A benchtop water purifier holds its resin in exchangeable modules: two upright PP cylinders. This part closes their tops for good. Datum: the cylinders' upper ends, midway between the axes.

- Cylinder axes 84 mm apart; ends 60.8 mm inside, 67.8 mm outside. Water must not cross between them here.
- A porous disc, 60 mm across, lies 3.5 mm below datum in each cylinder. Rising water must not lift it.
- On each axis, a G1/8 connector with a 7 mm thread seats 25 mm above datum. Between them, at that level, rests a light tool's foot, 24 x 1.5 mm.
- The module slides sideways to a steel wall 52 mm from datum. Two tubes then enter 15 mm into wall fittings, and must arrive aligned. The wall has a slot 25 x 5.5 mm, centred 7.5 mm above datum.
- Ultrapure water, 5 to 35 °C, 3 bar; proof 9 bar.
- 1,000 a year.

Pressure on a flat end and a blind connection at the wall shape this lid. It is injection moulded in PP, which welds to the PP cylinders.

- **Plate:** 3 mm thick, backed by a 16 mm high grid of ribs at 12 mm pitch. The ribs also carry the tool's foot.
- **Rims:** one per cylinder, 6 mm high and in line with its wall, so the hot-plate weld lies away from the plate's bending. At proof the weld carries 0.9 x π x 30.4² = 2,610 N on 707 mm², or 3.7 MPa on average.
- **Posts:** 16 over each disc, ending 0.2 mm short of it.
- **Rail:** 24 mm wide, with 0.5 mm of play a side in the slot. It reaches 32 mm past the wall's face, so it enters 32 - 15 = 17 mm before the tubes do. Its nose narrows to 10 mm to find the slot.
- **Ports:** 16 mm bosses leave 3.1 mm round the G1/8 threads.

The model, in CadQuery:

```python
"""Module lid. Its origin is on the plate's underside, 6 mm above the datum; the steel wall lies toward +X."""

from math import cos, radians, sin, tan
import cadquery as cq

MOULD_DRAFT = 1
G18 = (9.73, 0.907)
PART_X = 20
MODULE_X = -32
TWIN = 84
CAN_R = 39
CAN_H = 292
CAN_WALL = 3.5
PLATE_R = 40
PLATE = 3
RIB_H = 16
RIB = 2.2
RIB_PITCH = 12
RIM = 6
DISC_D = (72, 60)
DISC_SUNK = 3.5
DISC_PLAY = 0.2
RAIL_W, RAIL_IN, RAIL_NOSE = 24, 32, (7, 14)  # RAIL_IN: how far it enters the partition; RAIL_NOSE: its taper, a side and along

TWINS = [(0, side * TWIN / 2) for side in (-1, 1)]


def can_r(z):
    return CAN_R - z * tan(radians(MOULD_DRAFT))


UPPER_LAND = (can_r(CAN_H) - CAN_WALL, can_r(CAN_H))


def figure_eight(r):
    x, y = r * cos(radians(45)), TWIN / 2 - r * sin(radians(45))
    return (
        cq.Workplane("XY")
        .moveTo(-x, -y)
        .threePointArc((0, -(TWIN / 2 + r)), (x, -y))
        .tangentArcPoint((x, y), relative=False)
        .threePointArc((0, TWIN / 2 + r), (-x, y))
        .tangentArcPoint((-x, -y), relative=False)
        .close()
    )


def posts(d):
    """They back a disc, stand clear inside the ring-shaped hot plate, and don't reach the disc when the weld is at its stop."""
    post = cq.Solid.makeCone(1.4, 1.2, RIM + DISC_SUNK - DISC_PLAY, cq.Vector(0, 0, 0), cq.Vector(0, 0, -1))
    solids = []
    for x, y in TWINS:
        for share, count in ((0.2, 6), (0.4, 10)):
            ring = (
                cq.Workplane("XY", origin=(x, y, 0))
                .polarArray(share * d, 0, 360, count)
                .eachpoint(lambda loc: post.moved(loc), True)
            )
            solids += ring.vals()
    return cq.Workplane("XY").newObject(solids)


def pocket(face):
    """A drafted pocket between the ribs, from their top down to the plate."""
    top = face.outerWire()
    bottom = top.offset2D(-RIB_H * tan(radians(0.6 * MOULD_DRAFT)), "intersection")[0]
    return cq.Solid.makeLoft([
        top.moved(cq.Location((0, 0, PLATE + RIB_H))),
        bottom.moved(cq.Location((0, 0, PLATE))),
    ])


def ribbed_plate():
    """The end of a module: a plate that a grid of ribs stiffens against the pressure."""
    ribs = figure_eight(PLATE_R - 0.5).extrude(RIB_H, taper=MOULD_DRAFT).translate((0, 0, PLATE))
    pockets = (
        cq.Sketch()
        .rarray(RIB_PITCH, RIB_PITCH, 6, 13)
        .rect(RIB_PITCH - RIB, RIB_PITCH - RIB)
        .reset()
        .face(figure_eight(PLATE_R - 0.5 - RIB).val(), mode="i")
        .push(TWINS)
        .circle(16 / 2, mode="s")
        .reset()
        .faces()
        .vals()
    )
    cutters = [pocket(face) for face in pockets if face.Area() > 10]
    return figure_eight(PLATE_R).extrude(PLATE).union(ribs).cut(cq.Compound.makeCompound(cutters))


def make_module_lid():
    """A rim in line with each cylinder's wall keeps the weld away from the plate's bending. The rail finds its slot before the tubes meet their fittings."""
    (inner, outer), half, tip = UPPER_LAND, RAIL_W / 2, PART_X + RAIL_IN - MODULE_X
    rail = (
        cq.Workplane("XY")
        .polyline([
            (0, -half),
            (tip - RAIL_NOSE[1], -half),
            (tip, -half + RAIL_NOSE[0]),
            (tip, half - RAIL_NOSE[0]),
            (tip - RAIL_NOSE[1], half),
            (0, half),
        ])
        .close()
        .extrude(PLATE)
    )
    rim = (
        cq.Workplane("XZ")
        .polyline([(outer + 0.1, 0), (outer, -RIM), (inner, -RIM), (inner - 0.1, -2), (inner - 1, 0)])
        .close()
        .revolve(360, (0, 0, 0), (0, 1, 0))
    )
    lid = ribbed_plate().union(rail)
    for x, y in TWINS:
        lid = lid.union(rim.translate((x, y, 0)))
    lid = lid.union(posts(DISC_D[1]))
    # G1/8
    return (
        lid.faces(">Z")
        .workplane(origin=(0, 0, 0))
        .pushPoints(TWINS)
        .cboreHole(5, G18[0], RIB_H)
    )


result = make_module_lid()
```
